The left half of a toy kitten's hard head carries the plush and closes over a neck yoke and an eye frame. Taking x forward and z up from the neck axis and y left from the middle plane, the yoke's side is at y 7.2 with two through holes, 4.9 mm at the mouth, at x −8 and 3, z 15; the right half meets this one at y 0 with a stub 4.8 mm wide and 1.2 mm long at x −6, z 35, and has pilots for 2.3 mm tapping screws on these three axes; the frame's 3 mm pegs start at y 18.5 at x 10.5, z 20 and 33.5, and reach out 4 mm. A face plate fills the front beyond x 15 from z 11.5 to 36.5, the neck needs the underside open below z 4.5, and the 2 mm coat's outside lies at y 34 and z 48. A child may push with 50 N anywhere, even 44 mm ahead of the neck; 300,000 a year.

Pushed down at the muzzle, the head levers on two holes only 11 mm apart: 50 × 46.5 / 11 = 211 N, shared by two halves. I don't leave that to the screws. Two spigots, 4.8 mm wide and 3 mm long, enter the yoke, and each carries at most about 120 N on 13 mm², or 9 MPa. A rib ties their bosses together.

The half is an ABS moulding with a 2 mm wall, set 2.15 mm inside the coat's surface. It draws sideways, so every boss, socket and screw well lies along y, and the neck opening leans by 3° to release.

All three screws enter from this side. Their heads sit in 4.9 mm wells, and a shallow socket at the crown takes the right half's stub. The eye frame's pegs get slip-fit bores of 3.1 mm, so this half can go on last without forcing the eyes out of place.

CAD program (FreeCAD, mm):

```python
"""Skull left. The neck axis lies at x 0, z 70 here, so every z is 70 mm more than its height above that axis; x and y are the same."""

import math
import FreeCAD as App
import Part
from FreeCAD import Vector

PLUSH = 2  # backing and pressed pile
UPRIGHT = App.Rotation(Vector(0, 0, 1), Vector(1, 0, 0), Vector(0, 1, 0))  # rows run up: (z, x0, x1, y0, y1)
HEAD = dict(at=UPRIGHT, end=20, tip=0.08, rows=[(67, -19, 28, -23, 23, 2.4), (73, -20, 32, -27, 27, 2.4), (82, -22, 36, -32, 32, 2.4), (90, -24, 36, -34, 34, 2.4), (118, -23, 33, -33, 33, 2.4)])
DRAFT = 0.7
RUN = 0.1
CLEAR_D = 2.6
BOSS_D = 4.8
WELL_D = 4.9
WELL_BOSS_D = 7.4
SHELL_OUT = PLUSH + 0.15
LAND = 2.8  # the plain length of a cored bore
HUB_Y = 7.2
SKULL_WALL, SKULL_RIM, SKULL_DRAFT = 2, 74.5, 1.5
YOKE_HOLES, CROWN_SCREW, SPIGOT = [(-8, 85), (3, 85)], (-6, 105), 3  # the skull's bosses enter the yoke by SPIGOT
FRAME_X = 10.5
FRAME_PEGS = (90, 103.5)
FRAME_Y = 18.5
PEG_D = 3
FACE_X = 15
FACE_Z = (81.5, 106.5)


def section(x, y0, y1, z0, z1, n, mid):
    """24 points round the outline across X at x: y0 to y1 wide at height mid, z0 to z1 high. n: 2 an ellipse, 4 nearly square. Both halves lean in from mid by 2 degrees of draft."""
    y, half, points = (y0 + y1) / 2, (y1 - y0) / 2, []
    for way, high in ((1, z1 - mid), (-1, z0 - mid)):
        lean = math.tan(math.radians(2)) * abs(high)
        turns = [k * math.pi / 200 for k in range(201)]
        rise = [abs(math.sin(t)) ** (2 / n) if 0 < k < 200 else 0 for k, t in enumerate(turns)]
        fine = [(y + way * (half - lean * r) * math.copysign(abs(math.cos(t)) ** (2 / n), math.cos(t)), mid + high * r) for t, r in zip(turns, rise)]
        run = [0]
        for a, b in zip(fine, fine[1:]):
            run.append(run[-1] + math.dist(a, b))
        for k in range(12):
            s = run[-1] * k / 12
            i = max(j for j, r in enumerate(run) if r <= s)
            t = (s - run[i]) / (run[i + 1] - run[i])
            points.append(Vector(x, *(a + (b - a) * t for a, b in zip(fine[i], fine[i + 1]))))
    return points[15:] + points[:15]


def domed(row, depth, tip):
    """Rows that close an end over depth, to a flat that is `tip` times as wide."""
    x, y0, y1, z0, z1, n, mid = row
    y = (y0 + y1) / 2
    return [(x + depth * (1 - math.sqrt(1 - f * f)), y + (y0 - y) * f, y + (y1 - y) * f, mid + (z0 - mid) * f, mid + (z1 - mid) * f, n, mid)
            for f in (tip, 0.2, 0.3, 0.4, 0.5, 0.6, 0.7, 0.8, 0.87, 0.93, 0.97, 0.99, 1)]


def even(rows):
    """Rows at even steps, on curves that pass through the given ones and never overshoot them."""
    steps = [math.hypot(b[0] - a[0], max(abs(v - u) for u, v in zip(a[1:5], b[1:5]))) for a, b in zip(rows, rows[1:])]
    rates = [[(v - u) / h for u, v in zip(a, b)] for a, b, h in zip(rows, rows[1:], steps)]
    slopes = [rates[0], *([2 * p * q / (p + q) if p * q > 0 else 0 for p, q in zip(a, b)] for a, b in zip(rates, rates[1:])), rates[-1]]
    out, count = [], min(max(round(sum(steps) / 4), 16), 34)
    for i in range(count):
        s, k = i * sum(steps) / (count - 1), 0
        while k < len(steps) - 1 and s > steps[k]:
            s, k = s - steps[k], k + 1
        t, h = s / steps[k], steps[k]
        out.append([(1 + 2 * t) * (1 - t) ** 2 * a + t * (1 - t) ** 2 * h * p + t * t * (3 - 2 * t) * b + t * t * (t - 1) * h * q
                    for a, b, p, q in zip(rows[k], rows[k + 1], slopes[k], slopes[k + 1])])
    return out


def body(rows, under, end, at, tip):
    """A smooth solid along X through rows (x, y0, y1, z0, z1, n), its surface lying `under` below the one that the rows give. end: the depth of a dome there."""
    rows = [(*r, (r[3] + r[4]) / 2) for r in rows]
    rows = rows[:-1] + domed(rows[-1], -end, tip)[::-1]
    grid, wires = [section(*r) for r in even(rows)], []
    for k, ring in enumerate(grid):
        before, after = grid[max(k - 1, 0)], grid[min(k + 1, len(grid) - 1)]
        points = [p - (ring[(j + 1) % 24] - ring[j - 1]).cross(after[j] - before[j]).normalize() * under for j, p in enumerate(ring)]
        if k in (0, len(grid) - 1):
            points = [Vector(sum(q.x for q in points) / 24, p.y, p.z) for p in points]
        curve = Part.BSplineCurve()
        curve.interpolate(Points=[at.multVec(p) for p in points], PeriodicFlag=True, Parameters=[float(j) for j in range(25)])
        wires.append(Part.Wire([curve.toShape()]))
    return Part.makeLoft(wires, True, False, False, 8)


def head(under):
    return body(under=under, **HEAD)


X = Vector(1, 0, 0)
Y = Vector(0, 1, 0)
SLOPE = math.tan(math.radians(DRAFT))


def at(place, y):
    return Vector(place[0], y, place[1])


def post(tip, way, length, d, draft=DRAFT):
    """A round boss, or the pin that forms a hole: d at its tip, growing by the draft along way."""
    return Part.makeCone(d / 2, d / 2 + length * math.tan(math.radians(draft)), length, tip, way)


def pilot(mouth, way, depth, d, lead=0.3):
    """A hole with a lead-in."""
    return turned(mouth, way, (0, 0), (d / 2 + lead, 0), (d / 2, lead), (d / 2, depth), (0, depth))


def bore(mouth, way, depth, d, land=LAND):
    """A cored hole: a lead-in, draft, and a plain land at its far end."""
    top = d / 2 + (depth - land) * SLOPE
    return turned(mouth, way, (0, 0), (top + 0.4, 0), (top, 0.4), (d / 2, depth - land), (d / 2, depth), (0, depth))


def rib(tip, way, length, w, h):
    """A rib: w (along x) by h at its tip, growing by the draft along way."""
    ends = []
    for along in (0, length):
        grow = along * SLOPE
        middle = tip + way * along
        u, v = X * (w / 2 + grow), way.cross(X) * (h / 2 + grow)
        ends.append(Part.makePolygon([middle - u - v, middle + u - v, middle + u + v, middle - u + v, middle - u - v]))
    return Part.makeLoft(ends, True, True)


def turned(mouth, way, *profile):
    """A solid of revolution about way from (radius, distance from mouth) corners."""
    points = [mouth + X * r + way * z for r, z in profile]
    return Part.Face(Part.makePolygon(points + points[:1])).revolve(mouth, way, 360)


def under_rim():
    """All that lies below a skull half's neck opening, which leans by 3 degrees for the mould."""
    return Part.makeBox(120, 120, 40, Vector(-60, -60, SKULL_RIM - 40)).rotated(Vector(0, 0, SKULL_RIM), X, 3)


def face_window():
    """The face plate's opening in a skull half: it widens toward the nose and toward the middle."""
    back, low, high, flare = FACE_X, FACE_Z[0], FACE_Z[1], 1
    corners = [(back, low + 3), (back + 3, low), (60, low - flare), (60, high + flare), (back + 3, high), (back, high - 3)]
    window = Part.makePolygon([at(c, 0) for c in corners + corners[:1]])
    outer = window.makeOffset2D(-45 * math.tan(math.radians(1)), 2).Wires[0].translated(Y * 45)
    return Part.makeLoft([window, outer], True, True)


def skull_seats():
    """Each screw's place, and how far from the middle the halves bear."""
    return [*((place, HUB_Y) for place in YOKE_HOLES), (CROWN_SCREW, 0)]


def skull_well(seat):
    """The y on which a skull screw's head bears."""
    return max(seat, 1.2) + 2


def spigot(mouth, way, length):
    return turned(mouth, way, (0, 0), (BOSS_D / 2 + length * SLOPE, 0), (BOSS_D / 2, length - 0.4), (BOSS_D / 2 - 0.4, length), (0, length))


out, wall = Y, head(SHELL_OUT + 0.6)
skull = head(SHELL_OUT).common(Part.makeBox(300, 120, 160, Vector(-200, 0, -20)))
skull = skull.cut(head(SHELL_OUT + SKULL_WALL))
skull = skull.fuse(rib((at(YOKE_HOLES[0], 0) + at(YOKE_HOLES[1], 0)) * 0.5 + out * (HUB_Y + 0.5), out, 40, 6, 1.1).common(wall))  # ties the two bosses
for place, y in skull_seats():
    reach = SPIGOT if y else -1.2  # how far the boss's end stands beyond its seat
    skull = skull.fuse(post(at(place, y), out, 40, WELL_BOSS_D, SKULL_DRAFT).common(wall))
    if reach > 0:
        skull = skull.fuse(spigot(at(place, y), out * -1, reach))
    else:
        skull = skull.cut(pilot(at(place, 0), out, 0.1 - reach, BOSS_D + RUN))
    skull = skull.cut([post(at(place, skull_well(y)), out, 40, WELL_D, SKULL_DRAFT), post(at(place, y - SPIGOT), out, 8, CLEAR_D - 0.1)])
for z in FRAME_PEGS:  # the right half grips the frame's pegs, the left one slips over them
    mouth = Vector(FRAME_X, FRAME_Y + 0.05, z)
    skull = skull.fuse(post(mouth, out, 30, PEG_D + 2.4, SKULL_DRAFT).common(wall))
    skull = skull.cut(bore(mouth, out, 4.2, PEG_D + RUN))
    skull = skull.cut(post(mouth + out * 5.8, out, 30, 3, SKULL_DRAFT))
skull = skull.cut([under_rim(), face_window()])

result = skull
Part.show(result)
```
